This piece joins a walking robot's shin to its foot. Positions are from the crossing of the ankle's pitch and roll axes. The foot's two bushes face each other 54.3 mm apart on the pitch axis and take 6 mm pins with 9 mm heads on the inside. On the roll axis the shin brings an eye and spacers 36 mm long together, and a 6 mm pin with 50.5 mm between head and clip; its bushes are 8.03 mm outside and 4 mm long, with flanges 11 x 0.85 mm. Push rods (400 N) bolt on with M3 screws: one 23 mm outward on a plane 25 mm behind, one 21 mm ahead on a plane 27 mm inward. A 4 mm pin 21 mm ahead must reach stop fingers 28 to 31 mm outward (310 N); the shin's 40 mm stop pin, 16 mm up, meets it at 21 degrees. Two a year.

The rods and the foot's stop fingers load the corners, and the shin's stop pin the middle of a side bar, so I want a closed frame with solid corners. I mill it from 6061-T6 flat bar in two set-ups, then drill and ream the cross holes in line in a jig.

Outside it is 54 x 50 mm. The 54 leaves 0.3 mm of play between the foot's bushes. The 50 puts the rear face in the roll rod's plane and fits the pin's 50.5 mm. The opening is 42 x 38 mm; with two flanges inside, 38 leaves 0.3 mm over the shin's 36.

The bars are 6 mm wide and 12 mm high, which leaves 2 mm above and below an 8 mm bush seat; their tops stop the shin's pin. Inside corners have a 6 mm radius, so metal remains round the end of the 8 mm deep stop-pin hole and the 7 mm deep rod threads. The pitch pins are pressed into 5.97 mm holes, and the stop pin into 3.98 mm.

The model, in build123d:

```python
"""Ankle ring."""

from build123d import *

M3 = 3
STOP_PIN = 4
STOP_PIN_HOLE = STOP_PIN - 0.02  # its grip alone holds a stop pin
LEAD_IN = 0.3
TAP_DEPTH = 7
PLATE = 3
CORNER = 3.5  # inside corner at the root of a lug, which this ring doesn't have
LEG_BLOCK = 14
HORN_FACE = 18
LEG_PIVOT = 6  # the legs swing on hardened pins in bronze bushes, which bear a servo stalled against an end stop
LEG_PIN_SEAT = LEG_PIVOT - 0.03
LEG_BUSH_D = 8
LEG_BUSH_GAP = 1
RING_X, RING_Y, RING_H, RING_BAR = 54, 2 * (LEG_BLOCK / 2 + HORN_FACE), 12, 6
RING_CORNER = 6  # inside; it leaves metal round the ends of the stop pin and the rods' screws
PITCH_PIN_R, PITCH_PIN_L = 21, 12  # a pin at the ring's front corner runs between the foot's two stop fingers
ANKLE_LEVER = 21
ROLL_LEVER = 23
LUG_OVER = 4  # a lug would run on so far past a ball behind the frame; this ring's rod sits within its length, so it has none
ON = (Align.CENTER, Align.CENTER, Align.MIN)
X = Vector(1, 0, 0)
Y = Vector(0, 1, 0)


def outline(corners):
    """A polygon through corners (u, v) or (u, v, radius)."""
    with BuildSketch() as sketch:
        Polygon(*[c[:2] for c in corners], align=None)
        for u, v, radius in (c for c in corners if len(c) == 3):
            fillet(sketch.vertices().sort_by_distance((u, v, 0))[0], radius)
    return sketch.sketch


def bore(at, along, d, depth, lead_in=0):
    """A hole in the part being built."""
    with Locations(Plane(at, z_dir=along)):
        Cylinder(d / 2, depth, align=ON, mode=Mode.SUBTRACT)
        if lead_in:
            Cone(d / 2 + lead_in, d / 2, lead_in, align=ON, mode=Mode.SUBTRACT)


def bore_across(middle, along, d, width, lead_in=0):
    """A hole right through, with a lead-in at both mouths."""
    for way in (along, -along):
        bore(Vector(middle) - way * width / 2, way, d, width, lead_in)


lever = -ANKLE_LEVER

outer, side, lug_end = RING_X / 2, RING_Y / 2, lever + LUG_OVER
rear = [(RING_BAR + 1 - outer, side, CORNER), (RING_BAR + 1 - outer, lug_end, 1), (-outer, lug_end, 1)] if lug_end > side else [(-outer, side, 1)]
with BuildPart() as part:
    with BuildSketch():
        add(outline([(-outer, -side, 1), (outer, -side, 1), (outer, side, 1), *rear]))
        RectangleRounded(RING_X - 2 * RING_BAR, RING_Y - 2 * RING_BAR, RING_CORNER, mode=Mode.SUBTRACT)
    extrude(amount=RING_H / 2, both=True)
    bore_across((0, 0, 0), X, LEG_PIN_SEAT, RING_X, LEAD_IN)
    bore_across((0, 0, 0), Y, LEG_BUSH_D, RING_Y, LEAD_IN)
    bore((outer, -PITCH_PIN_R, 0), -X, STOP_PIN_HOLE, PITCH_PIN_L - LEG_BUSH_GAP - PLATE, LEAD_IN)
    bore((ROLL_LEVER, side, 0), -Y, M3, TAP_DEPTH)
    bore((-outer, lever, 0), X, M3, TAP_DEPTH)

result = part.part
```
